Design the top of a micro servo's case: it covers the gears, holds the output's bearing and end stops, and mounts the servo by two 2 mm holes 27.5 mm apart. From the middle of the case's base, in mm, x toward the motor: the case below ends at z 14.6 (23.2×11.5, lips out to x ±10.65 within y ±3, and to y ±4.8 within x ±8.9), 1 mm screws come up at (±10.4, ±4.55) to z 18.6 at the motor end and z 18 at the lead end, wheels up to 9.64 across turn at x −5.9 and −0.2 below z 17.64, and a 9 mm output wheel at x −5.9 below z 20.99. The output's bush (4.85×1.1) starts at z 22.2, with a 4.5 collar below it and a 3.96 shaft up through it; the wheel's 1.2 mm pin, 2.9 off its axis toward the lead at neutral, top at z 22.06, must stop at ±100° under 69 N; a 1 mm gear pin at x −0.2 ends at z 23.2, its 3.5 gear at z 21.15. Make 200,000 a year.

Only the two gear axes need the full height, so the roof stays at z 20 and a round turret with a smaller lobe rises to z 23.4 over them. PA6-GF30, injection moulded, suits walls of about 0.8 mm beside the wheels.

The bush is pressed from below into a 4.8 mm seat, 0.05 mm tight, and bears against a shoulder, so it cannot leave upward. The gear pin's upper end sits in a blind sleeve that reaches down to z 21.19 and also limits the gear's float.

Two blocks, tied to roof and wall, stop the wheel's pin. Each has a round seat 0.4 mm deep, which spreads the 69 N to about 80 MPa.

The screws form their threads in 0.8 mm pilots, 4.55 mm deep. The mounting tabs are 1.5 mm thick and 31.5 mm over their ends. A 0.35 mm recess in the roof keeps a label below the surface.

CAD program (build123d, mm):

```python
"""Top cover."""

import functools
import math
from build123d import *

LENGTH, WIDTH, CORNER_R = 23.2, 11.5, 0.9  # at the upper seam
DECK = 14.6
TOP = 20.0
TURRET_TOP = 23.4
WALL = 0.9
DRAFT, TURRET_DRAFT, TOP_DRAFT = 0.5, 1.0, 1.5
EDGE_R = 0.3
INNER_R = 0.25
OUTPUT_X, CENTRES = -5.9, 5.7
PIN_X = OUTPUT_X + CENTRES
STOP_TRAVEL = 100
TAB_SPAN, TAB_T, TAB_R, TAB_EDGE_R = 31.5, 1.5, 1.5, 0.15
TAB_HOLE_D, TAB_PITCH = 2.0, 27.5  # micro servo mounting: two 2 mm screws, 27.5 apart
TURRET_R, LOBE_R = 5.5, 3.2
CONE_D, CONE_TOP_D, CONE_H, SHAFT_HOLE_D = 5.8, 4.5, 0.6, 4.15
BOSS_D, BOSS_H = 2.0, 1.1
RECESS_X, RECESS_L, RECESS_W, RECESS_DEPTH, RECESS_R = 7.3, 5.8, 9.6, 0.35, 0.8
CEILING, TURRET_CEILING = 18.75, 22.2
WHEEL_ROOM_R, TURRET_WALL = 4.94, 0.82
SLEEVE_D = 3.0
STOP_FROM, STOP_TO, STOP_W, STOP_SEAT_DEPTH, STOP_CLEAR = 2.4, 4.8, 1.6, 0.4, 0.12
THRUST_H = 0.1
SCREW_X, SCREW_Y = 10.4, 4.55
CLEARANCE_D, PILOT_D, PILOT_DEPTH, SCREW_BOSS_R = 1.15, 0.8, 4.55, 1.35
SCREWS = [(sx * SCREW_X, sy * SCREW_Y) for sx in (-1, 1) for sy in (-1, 1)]
FINE = dict(module=0.2, dedendum=1.35, backlash=0.02)  # backlash is each gear's share
COARSE = dict(module=0.3, dedendum=1.25, backlash=0.012)
FIRST_WHEEL = dict(FINE, teeth=45, shift=-0.6, tip=9.2, width=0.6)
SECOND_WHEEL = dict(FINE, teeth=47, shift=-0.6, tip=9.64, width=0.6)
THIRD_WHEEL = dict(FINE, teeth=46, shift=-0.55, tip=9.42, width=1.0)
OUTPUT_WHEEL = dict(COARSE, teeth=29, shift=-0.35, tip=9.0, width=3.0)
END_PLAY, GAP, HUB_H = 0.04, 0.35, 0.1
RUNNING_PLAY = 0.02
BREAK = 0.1
PIN_D, PIN_L, PIN_PLAY, PIN_END_PLAY = 1.0, 12, 0.01, 0.2  # shut in between two blind holes
FIRST_Z = DECK + THRUST_H + END_PLAY
SECOND_Z = FIRST_Z + FIRST_WHEEL["width"] + GAP
THIRD_Z = SECOND_Z + SECOND_WHEEL["width"] + GAP
OUTPUT_Z = THIRD_Z + THIRD_WHEEL["width"] + GAP
WHEEL_TOP = OUTPUT_Z + OUTPUT_WHEEL["width"]
SLEEVE_Z = WHEEL_TOP + 2 * HUB_H
PIN_Z = TURRET_TOP - PIN_END_PLAY - PIN_L
BUSH_SEAT_D = 4.8
BUSH_L = 1.1
BUSH_Z = TURRET_CEILING
STOP_PIN_D = 1.2
STOP_PIN_R = 2.9
UP = (Align.CENTER, Align.CENTER, Align.MIN)


def slope(degrees):
    return math.tan(math.radians(degrees))


def drafted_block(length, width, radius, z, to, angle=DRAFT, at=(0, 0)):
    """A block that has these sizes at z and narrows toward the height 'to'."""
    foot = Plane((*at, z), x_dir=(1, 0, 0), z_dir=(0, 0, to - z))
    with BuildPart(mode=Mode.PRIVATE) as block:
        with BuildSketch(foot):
            if radius:
                RectangleRounded(length, width, radius)
            else:
                Rectangle(length, width)
        extrude(amount=abs(to - z))
        draft(block.faces().sort_by(Axis.Z)[1:-1], foot, angle)
    return block.part


def drafted_round(at, radius, z, to, angle=DRAFT):
    """A round that has this radius at z and narrows toward the height 'to'."""
    with BuildPart(mode=Mode.PRIVATE) as cone:
        with Locations(Plane((*at, z), x_dir=(1, 0, 0), z_dir=(0, 0, to - z))):
            Cone(radius, radius - abs(to - z) * slope(angle), abs(to - z), align=UP)
    return cone.part


def crowned(solid, radius=EDGE_R, top=True):
    """The solid with the edges of its top or its bottom face rounded."""
    with BuildPart(mode=Mode.PRIVATE) as part:
        add(solid)
        fillet(part.faces().sort_by(Axis.Z)[-1 if top else 0].edges(), radius)
    return part.part


def turned(*points):
    """A solid of revolution about z through (diameter, z) points."""
    with BuildPart(mode=Mode.PRIVATE) as solid:
        with BuildSketch(Plane.XZ):
            with BuildLine():
                Polyline([(d / 2, z) for d, z in points], close=True)
            make_face()
        revolve(axis=Axis.Z)
    return solid.part


@functools.cache
def top_cover_skin():
    """The top cover's outside: tabs, gear housing, turret with its lobe, pin boss and label recess."""
    with BuildPart(mode=Mode.PRIVATE) as skin:
        add(crowned(drafted_block(LENGTH, WIDTH, CORNER_R, DECK, TOP, TOP_DRAFT)))
        add(crowned(drafted_block(TAB_SPAN, WIDTH, TAB_R, DECK, DECK + TAB_T, TOP_DRAFT), TAB_EDGE_R))
        for x, radius, top in ((OUTPUT_X, TURRET_R, TURRET_TOP), (PIN_X, LOBE_R, TURRET_TOP), (PIN_X, BOSS_D / 2, TURRET_TOP + BOSS_H)):
            foot = TOP - 2 * EDGE_R if top == TURRET_TOP else TURRET_TOP
            add(crowned(drafted_round((x, 0), radius, foot, top, TURRET_DRAFT)))
        with Locations((OUTPUT_X, 0, TURRET_TOP)):
            Cone(CONE_D / 2, CONE_TOP_D / 2, CONE_H, align=UP)
        add(drafted_block(RECESS_L, RECESS_W, RECESS_R, TOP, TOP - RECESS_DEPTH, 5, (RECESS_X, 0)), mode=Mode.SUBTRACT)
    return skin.part


def case_room(seam, to, spread, rounds):
    """The hollow of a shell from its seam: the walls' inner faces, less four screw bosses, plus scallops (solids) for what is wider."""
    with BuildPart(mode=Mode.PRIVATE) as room:
        add(crowned(drafted_block(LENGTH - 2 * (WALL - spread), WIDTH - 2 * (WALL - spread), 0, seam, to), INNER_R, to > seam))
        for screw in SCREWS:
            add(drafted_round(screw, SCREW_BOSS_R + abs(to - seam) * slope(DRAFT), to, seam), mode=Mode.SUBTRACT)
        for scallop in rounds:
            add(scallop)
    return room.part


stop_z, seat_r = WHEEL_TOP + STOP_CLEAR, (STOP_PIN_D + RUNNING_PLAY) / 2
with BuildPart() as cover:
    add(top_cover_skin())
    add(case_room(DECK, CEILING, 0, [crowned(drafted_round((x, 0), WHEEL_ROOM_R, DECK, CEILING), INNER_R) for x in (OUTPUT_X, PIN_X)]), mode=Mode.SUBTRACT)
    for x, radius in ((OUTPUT_X, TURRET_R), (PIN_X, LOBE_R)):
        add(crowned(drafted_round((x, 0), radius - TURRET_WALL, CEILING - INNER_R, TURRET_CEILING), INNER_R), mode=Mode.SUBTRACT)
    # Upper seat of the gear pin
    add(drafted_round((PIN_X, 0), SLEEVE_D / 2, TURRET_CEILING, SLEEVE_Z, 2))
    with Locations((PIN_X, 0, SLEEVE_Z)):
        Cylinder((PIN_D + PIN_PLAY) / 2, PIN_Z + PIN_L + PIN_END_PLAY - SLEEVE_Z, align=UP, mode=Mode.SUBTRACT)
        Cone(PIN_D / 2 + 2 * BREAK, (PIN_D + PIN_PLAY) / 2, 2 * BREAK, align=UP, mode=Mode.SUBTRACT)
    # Two blocks, tied to roof and wall, stop the output's pin at 100 degrees to each side of neutral
    for side in (-1, 1):
        middle = (-(STOP_FROM + STOP_TO) / 2, side * (STOP_SEAT_DEPTH - seat_r - STOP_W / 2))
        with BuildPart(mode=Mode.PRIVATE) as stop:
            add(drafted_block(STOP_TO - STOP_FROM, STOP_W, 0, TURRET_CEILING, stop_z, at=middle))
            add(drafted_round((-STOP_PIN_R, 0), seat_r, stop_z, TURRET_CEILING), mode=Mode.SUBTRACT)
        with Locations(Location((OUTPUT_X, 0, 0), (0, 0, side * STOP_TRAVEL))):
            add(stop.part)
    # Seat of the bush, with a lead-in, and the output's way out
    with Locations((OUTPUT_X, 0, BUSH_Z)):
        add(turned(
            (0, 0), (BUSH_SEAT_D + BREAK, 0), (BUSH_SEAT_D, BREAK), (BUSH_SEAT_D, BUSH_L - BREAK), (BUSH_SEAT_D - 2 * BREAK, BUSH_L), (0, BUSH_L),
        ), mode=Mode.SUBTRACT)
        Cylinder(SHAFT_HOLE_D / 2, TURRET_TOP, align=UP, mode=Mode.SUBTRACT)
    with Locations([(x, y, DECK) for x, y in SCREWS]):
        Cylinder(PILOT_D / 2, PILOT_DEPTH, align=UP, mode=Mode.SUBTRACT)
        Cone(CLEARANCE_D / 2, PILOT_D / 2, EDGE_R, align=UP, mode=Mode.SUBTRACT)
    with Locations([(side * TAB_PITCH / 2, 0, DECK) for side in (-1, 1)]):
        Cylinder(TAB_HOLE_D / 2, TAB_T, align=UP, mode=Mode.SUBTRACT)

result = cover.part
```
